Both antennas of a quadcopter hang on this part at its tail, and it must survive being landed on. It fits between a floor and a lid, round two posts 4.5 mm thick and 20 mm high; the datum is midway between them on the floor, with x aft, and they stand at y = ±8 mm. Aft of the datum the floor runs on for 3.2 mm and the lid for 3.1 mm. One antenna screws to an SMA jack with a 6.35 mm thread and an 8 mm hexagon behind the panel, and should point 43 degrees up and aft. Its cable leaves forward between the posts. Two battery leads, each 2.4 mm thick, climb there and leave through a notch in the lid's rear edge. The other is a T with rods across the craft; its body is 15.8 mm long with a 4.2 mm neck at each end, and its lead also runs forward. Blades sweep to 14 mm from the centreline, from 13 mm above the floor, and the T must stay below them. A crash loads the first antenna and jack with 2.6 N. Output is 1,000 sets a year, one in each.

A rigid bracket would pass each blow to the antennas, so this one is TPU, moulded standing. Two sleeves stretch over the posts, with bores tapering from 4.45 to 4.1 mm, and the body is 20.2 mm high, so floor and lid squeeze it by 0.2 mm. It needs no screws of its own.

The tower's slanted seat is 2.2 mm thick. Its 6.6 mm hole is drilled in a jig after moulding, which spares the mould a slanted slide. Round the jack's hexagon the hollow is about 8.5 mm wide, too narrow for the 9.2 mm corners, so the jack can't turn. It opens downward and forward for the cable, and at its front upward too, for the battery leads.

Two prongs hold the T 4.2 mm above the floor, well under the blades. Their closed eyes are 3.9 mm high and grip the 4.2 mm necks; the rods are threaded through. A 5.4 mm notch, open below, takes its lead. At 11.9 mm half width, the mount stays 2.1 mm inside the blades' sweep.

The part in FreeCAD (millimetres):

```python
"""Tail mount."""

import math
import FreeCAD as App
import Part
from FreeCAD import Vector

BODY_H = 20
REAR_POST = (38.2, 8)
DRAFT = 1
MOUNT_H, MOUNT_BORE = BODY_H + 0.2, (4.45, 4.1)  # squeezed between the plates, and stretched over the standoffs; bore at foot and top
MOUNT_HALF, MOUNT_FRONT, MOUNT_POCKET, MOUNT_BACK, MOUNT_WALL, MOUNT_SKIRT = 11.9, -3.9, 4.5, 10, 2.2, 6.4
TOWER, TOWER_BLEND = [(5, 10, 12.3, 6.5), (9, 6, 12.2, 5.5), (14, 3.2, 11.6, 4.8), (MOUNT_H, 2.4, 11, 4.5)], 1
MOUNT_CORING = (6.2, 3.6, 5.5)  # under each shoulder: x, diameter, depth
WEB_X, WEB_R, STEM_NOTCH = 12.6, 3.5, 5.4
PRONG_X, PRONG_Z, PRONG_TIP, PRONG_W, PRONG_HEEL, PRONG_EYE = 18, 4.2, 23.2, 3.5, 2.2, (4.8, 3.9)  # the closed eyes grip the antenna's necks
SMA_AT, SMA_RISE, SMA_BOSS = (8.1, 15.5), 43, (10.8, 0.45)
SMA_HOLE = 6.6


def rounded(corners, inset=0):
    """A closed outline through corners (x, y, radius); a counterclockwise one can be inset."""
    bends = []
    for i, (x, y, r) in enumerate(corners):
        p = Vector(x, y, 0)
        u = (Vector(*corners[i - 1][:2], 0) - p).normalize()
        v = (Vector(*corners[(i + 1) % len(corners)][:2], 0) - p).normalize()
        half = u.getAngle(v) / 2
        inward = (u + v).normalize()
        if inset:
            turn = 1 if v.cross(u).z > 0 else -1
            p = p + inward * (turn * inset / math.sin(half))
            if r:
                r -= turn * inset
        t = r / math.tan(half)
        bends.append((p + u * t, p + inward * (r / math.sin(half) - r), p + v * t, r))
    edges = []
    for i, (start, middle, end, r) in enumerate(bends):
        edges.append(Part.LineSegment(bends[i - 1][2], start).toShape())
        if r:
            edges.append(Part.Arc(start, middle, end).toShape())
    return Part.Wire(edges)


def both_sides(corners):
    """The corners of one side, followed by their mirror images across the x axis."""
    return [*corners, *[(x, -y, r) for x, y, r in reversed(corners) if y]]


def sma_plane():
    """The seat of the SMA jack in the tail mount; its z is the antenna's axis."""
    return App.Placement(Vector(SMA_AT[0], 0, SMA_AT[1]), App.Rotation(Vector(0, 1, 0), 90 - SMA_RISE))


def beyond_seat(offset):
    """A large block outward of the jack's seat, from offset along its axis."""
    return Part.makeBox(80, 80, 40, Vector(-40, -40, offset)).transformed(sma_plane().toMatrix())


def drafted(corners, height):
    """A symmetric outline that narrows upward."""
    outline = both_sides(corners)[::-1]
    top = rounded(outline, height * math.tan(math.radians(DRAFT)))
    return Part.makeLoft([rounded(outline), top.translated(Vector(0, 0, height))], True, True)


def mount_body():
    """The tail mount's outside: a fork with two prongs, and a tower with the antenna's boss."""
    seat, gap, (boss_d, boss_h), top = sma_plane(), MOUNT_HALF - PRONG_W, SMA_BOSS, 2 * PRONG_Z + 0.3

    sections = [
        rounded(both_sides([(MOUNT_FRONT - 1, MOUNT_HALF, 0), (turn, MOUNT_HALF, 3), (back, back_half, 3)])).translated(Vector(0, 0, z))
        for z, turn, back, back_half in TOWER
    ]
    tower = Part.makeLoft(sections, True, False, False, 8)
    tower = tower.cut(beyond_seat(-boss_h))
    axis = seat.Rotation.multVec(Vector(0, 0, 1))
    slope = max(tower.Faces, key=lambda f: f.CenterOfMass.dot(axis))
    tower = tower.makeFillet(TOWER_BLEND, [e for e in slope.Edges if e.CenterOfMass.z < MOUNT_H - 0.01])
    boss_taper = math.radians(90 - SMA_RISE + DRAFT)  # so flat that the mould lifts off its lower rim
    boss = Part.makeCone(boss_d / 2, boss_d / 2 - boss_h * math.tan(boss_taper), boss_h, Vector(0, 0, -boss_h))
    tower = tower.fuse(boss.transformed(seat.toMatrix())).removeSplitter()

    side = Part.Face(rounded([(MOUNT_FRONT - 1, 0, 0), (PRONG_TIP, 0, PRONG_HEEL), (PRONG_TIP - 0.1, top, 4.1), (PRONG_X - 2.5, top, 4), (WEB_X - 0.8, MOUNT_SKIRT, 4), (MOUNT_FRONT - 1, MOUNT_SKIRT, 0)]))
    side.rotate(Vector(0, 0, 0), Vector(1, 0, 0), 90)
    side.translate(Vector(0, -MOUNT_HALF - 1, 0))
    body = side.extrude(Vector(0, 2 * (MOUNT_HALF + 1), 0))
    body = body.fuse(tower).removeSplitter()
    outside = drafted([(MOUNT_FRONT, MOUNT_HALF, 3.8), (PRONG_TIP + 1, MOUNT_HALF, 0), (PRONG_TIP + 1, gap, 0), (WEB_X, gap, WEB_R)], MOUNT_H + 1)
    return body.common(outside).removeSplitter()


def mount_hollows():
    """What opens downward: the way for the leads, whose sides keep the jack's hexagon from turning, the notch for the T antenna's stem and lead, bores and coring"""
    y, (core_x, core_d, core_h) = REAR_POST[1], MOUNT_CORING
    pocket = drafted([(MOUNT_FRONT - 2.5, y + 1, 0), (MOUNT_FRONT / 2, MOUNT_POCKET, 3), (MOUNT_BACK, MOUNT_POCKET, 1)], MOUNT_H)
    pocket = pocket.cut(beyond_seat(-MOUNT_WALL))

    r, top = STEM_NOTCH / 2, PRONG_Z + STEM_NOTCH / 2
    notch = Part.Face(rounded([(-r - 0.2, 0, 0), (r + 0.2, 0, 0), (r, top, r - 0.2), (-r, top, r - 0.2)]))
    notch.rotate(Vector(0, 0, 0), Vector(1, 1, 1), 120)  # x to y, y to z
    notch.translate(Vector(MOUNT_BACK - 1, 0, 0))
    hollows = [notch.extrude(Vector(WEB_X - MOUNT_BACK + 2, 0, 0))]
    for side in (y, -y):
        hollows.append(Part.makeCone(MOUNT_BORE[0] / 2, MOUNT_BORE[1] / 2, MOUNT_H, Vector(0, side, 0)))
        hollows.append(Part.makeCone(core_d / 2, core_d / 2 - 0.2, core_h, Vector(core_x, side, 0)))
    return pocket.multiFuse(hollows).removeSplitter()


def mount_eye(side, reach=MOUNT_HALF + 1):
    """The eye of one prong, from its inner face outward."""
    inner = MOUNT_HALF - PRONG_W - 0.5
    length, width = PRONG_EYE
    r, half = width / 2, (length - width) / 2

    def at(x, z):
        return Vector(PRONG_X + x, side * inner, PRONG_Z + z)

    slot = Part.Wire([
        Part.LineSegment(at(-half, -r), at(half, -r)).toShape(),
        Part.Arc(at(half, -r), at(half + r, 0), at(half, r)).toShape(),
        Part.LineSegment(at(half, r), at(-half, r)).toShape(),
        Part.Arc(at(-half, r), at(-half - r, 0), at(-half, -r)).toShape(),
    ])
    return Part.Face(slot).extrude(Vector(0, side * (reach - inner), 0))


def make_tail_mount():
    mount = mount_body()
    for hollow in (mount_hollows(), mount_eye(1), mount_eye(-1)):
        mount = mount.cut(hollow)
    depth = MOUNT_WALL + 0.5
    hole = Part.makeCylinder(SMA_HOLE / 2, depth, Vector(0, 0, -depth))
    return mount.cut(hole.transformed(sma_plane().toMatrix())).removeSplitter()


result = make_tail_mount()
Part.show(result)
```
